- Holds the upper bearing of a steering column, and the pilot's controls, in a one-seat cabin.
- Datum: top centre of a cross beam, 30 x 30 mm. Two M6 bolts pass down through it, 80 mm to each side.
- The column rises rearward at 34 degrees. The bearing's flange seats at a point 171 mm behind and 31 mm above the datum.
- Bearing: a flanged bush, 24 mm outside.
- To face the pilot: a stop button with a 54 mm guard, and two switches with 30 mm collars. All have 22 mm threaded bodies.
- A display of 0.5 kg, 210 mm wide, stands on top. It has two M5 threads 120 mm apart, and its cable leaves between them.
- A pilot who steadies himself on the steering wheel loads the bearing with 300 N, square to the column.
- Dry cabin. 100 a year.

The beam, the display, and the bearing with the switches want flat faces at three different angles, so one bent sheet can serve them all. It is 5052, 5 mm thick and 220 mm wide, cut by laser and bent twice.

A level foot sits on the beam. After a 34 degree bend, the sheet rises parallel to the column for 130 mm, and the display stands there over a 20 mm cable hole. A square bend then turns it down across the column. This face holds the bush in the middle, bonded in a 24.2 mm hole, and the stop button on the right and both switches on the left, each in a 22.3 mm hole. Its free end lies ahead of the pilot's knees, which square corners and the laser's sharp edges could cut. So the two lower corners have a radius of 10 mm, and the face's free edges one of 2 mm, which runs on along both sides of the sheet to the front of the foot. The rims of the cable hole have 2 mm too, to spare the display's cable. All these edges are rounded while the sheet is still flat.

The 300 N acts about 158 mm from the beam bolts, which makes 47 N m. Less the two bolt holes, the sheet's modulus there is 207 x 5² / 6 = 862 mm³, so it bears 55 MPa. That is well within 5052-H32. The inner bend radius is 7.5 mm, one and a half times the thickness.

The model, in FreeCAD:

```python
"""Dash bracket, in the vehicle's axes: x to the tail, y to the right, z up. The datum, the beam's top centre, lies at (-712.5, 0, 800)."""

import math
import FreeCAD as App
import Part
from FreeCAD import Vector

sin = lambda degrees: math.sin(math.radians(degrees))
cos = lambda degrees: math.cos(math.radians(degrees))
POST = (30, 30, 1.5)
FRONT_POST_X = -712.5
FRONT_FACE = FRONT_POST_X - POST[0] / 2
DASH_Z = 785
FRONT_AXLE_X = -1085
TIE_AT = (125, 255, -110)
RACK_X = FRONT_AXLE_X + TIE_AT[0]
RACK_Z = 522
COLUMN_ANGLE = 34
COLUMN_D = 20
COLUMN_BUSH_S = 520
DASH_BRACKET, DASH_HALF, DASH_BOLT_Y, SWITCHES_Y = 5, 110, 80, (78, -42, -82)
DASH_END, DASH_CORNER_R, DASH_EDGE_R = -28, 10, 2      # the face's free end, from the column's axis; the radii of its corners and edges
X, Y = Vector(1, 0, 0), Vector(0, 1, 0)
CLEAR = {3: 3.4, 4: 4.5, 5: 5.5, 6: 6.6, 8: 9, 10: 11}


def pos(x, y, z):
    return App.Placement(Vector(x, y, z), App.Rotation())


def facing(point, way, x_dir):
    return App.Placement(Vector(*point), App.Rotation(x_dir, way.cross(x_dir), way, "ZXY"))


def plug(at, radius, length=10):
    """A cylinder centred on a placement, along its z."""
    return Part.makeCylinder(radius, length, Vector(0, 0, -length / 2)).transformed(at.toMatrix())


def outline(*corners):
    """A polygon; a third number rounds its corner."""
    runs = []
    for before, c, after in zip(corners[-1:] + corners[:-1], corners, corners[1:] + corners[:1]):
        at = Vector(c[0], c[1], 0)
        if len(c) > 2:
            a = (Vector(before[0], before[1], 0) - at).normalize()
            b = (Vector(after[0], after[1], 0) - at).normalize()
            half = a.getAngle(b) / 2
            back = c[2] / math.tan(half)
            middle = at + (a + b).normalize() * (c[2] / math.sin(half) - c[2])
            runs.append((at + a * back, middle, at + b * back))
        else:
            runs.append((at,))
    edges = []
    for run, following in zip(runs, runs[1:] + runs[:1]):
        if len(run) > 1:
            edges.append(Part.Arc(*run).toShape())
        edges.append(Part.LineSegment(run[-1], following[0]).toShape())
    return Part.Face(Part.Wire(edges))


def moved_in(points, by):
    """A polyline moved to its left, with mitred corners."""
    ways = [(Vector(*b) - Vector(*a)).normalize() for a, b in zip(points, points[1:])]
    lefts = [Vector(-w.y, w.x, 0) for w in ways]
    shifts = [(a + b) * (1 / (1 + a.dot(b))) for a, b in zip(lefts[:1] + lefts, lefts + lefts[-1:])]
    return [(p[0] + by * s.x, p[1] + by * s.y) for p, s in zip(points, shifts)]


def strip_section(line, t, radius):
    """Bent sheet: its middle line in the XZ plane, its thickness and the inner radius."""
    turns = [(Vector(*b) - Vector(*a)).cross(Vector(*c) - Vector(*b)).z > 0 for a, b, c in zip(line, line[1:], line[2:])]
    sides = []
    for way in (1, -1):
        first, *corners, last = moved_in(line, way * t / 2)
        sides += [first, *[(*c, radius + t * (left != (way > 0))) for c, left in zip(corners, turns)], last][::way]
    return outline(*sides).rotated(Vector(0, 0, 0), X, 90)


SCUTTLE_Z = DASH_Z + POST[0] / 2
PINION_AT = facing((RACK_X - 22 * sin(COLUMN_ANGLE), 0, RACK_Z + 22 * cos(COLUMN_ANGLE)), Vector(cos(COLUMN_ANGLE), 0, sin(COLUMN_ANGLE)), Y)


def on_column(s, above):
    point = PINION_AT.multVec(Vector(0, above, s))
    return point.x, point.z


DASH_TOP, DASH_RISE = SCUTTLE_Z + DASH_BRACKET / 2, 55
DASH_KNEE = on_column((DASH_TOP - on_column(0, DASH_RISE)[1]) / sin(COLUMN_ANGLE), DASH_RISE)
DASH = [(FRONT_FACE, DASH_TOP), DASH_KNEE, on_column(COLUMN_BUSH_S - DASH_BRACKET / 2, DASH_RISE), on_column(COLUMN_BUSH_S - DASH_BRACKET / 2, DASH_END)]
DASH_FACE = PINION_AT * facing((0, DASH_RISE + DASH_BRACKET / 2, COLUMN_BUSH_S - 60), Y, X)
STOP_BUTTON_AT, LAMP_SWITCH_AT, KEY_SWITCH_AT = (PINION_AT * pos(y, 8, COLUMN_BUSH_S) for y in SWITCHES_Y)
DISPLAY_SCREWS = [(-60, 0), (60, 0)]
COLUMN_BUSH = (COLUMN_D + 0.15, 24, 8, 30, 2)

p = strip_section(DASH, DASH_BRACKET, 7.5).translated(Y * -DASH_HALF).extrude(Y * (2 * DASH_HALF))
holes = [plug(pos(FRONT_POST_X, y, DASH_TOP), CLEAR[6] / 2) for y in (-DASH_BOLT_Y, DASH_BOLT_Y)]
holes.append(plug(PINION_AT * pos(0, 0, COLUMN_BUSH_S), COLUMN_BUSH[1] / 2 + 0.1))
holes += [plug(at, 11.15) for at in (STOP_BUTTON_AT, LAMP_SWITCH_AT, KEY_SWITCH_AT)]
holes += [plug(DASH_FACE * pos(x, y, 0), CLEAR[5] / 2) for x, y in DISPLAY_SCREWS]
holes.append(plug(DASH_FACE, 10))
p = p.cut(holes).Solids[0]

circles = [e for e in p.Edges if isinstance(e.Curve, Part.Circle)]
circles.sort(key=lambda e: e.CenterOfMass.distanceToPoint(DASH_FACE.Base))
p = p.makeFillet(DASH_EDGE_R, circles[:2])      # the cable hole's rims


# the free end is rounded for the pilot's knees; the edges' radius runs on along both sides of the sheet
def end_edge(y, s):
    point = PINION_AT.multVec(Vector(y, DASH_END, s))
    return min(p.Edges, key=lambda e: e.CenterOfMass.distanceToPoint(point))


p = p.makeFillet(DASH_CORNER_R, [end_edge(y, COLUMN_BUSH_S - DASH_BRACKET / 2) for y in (-DASH_HALF, DASH_HALF)])
p = p.makeFillet(DASH_EDGE_R, [end_edge(0, s) for s in (COLUMN_BUSH_S - DASH_BRACKET, COLUMN_BUSH_S)])

result = p
Part.show(result)
```
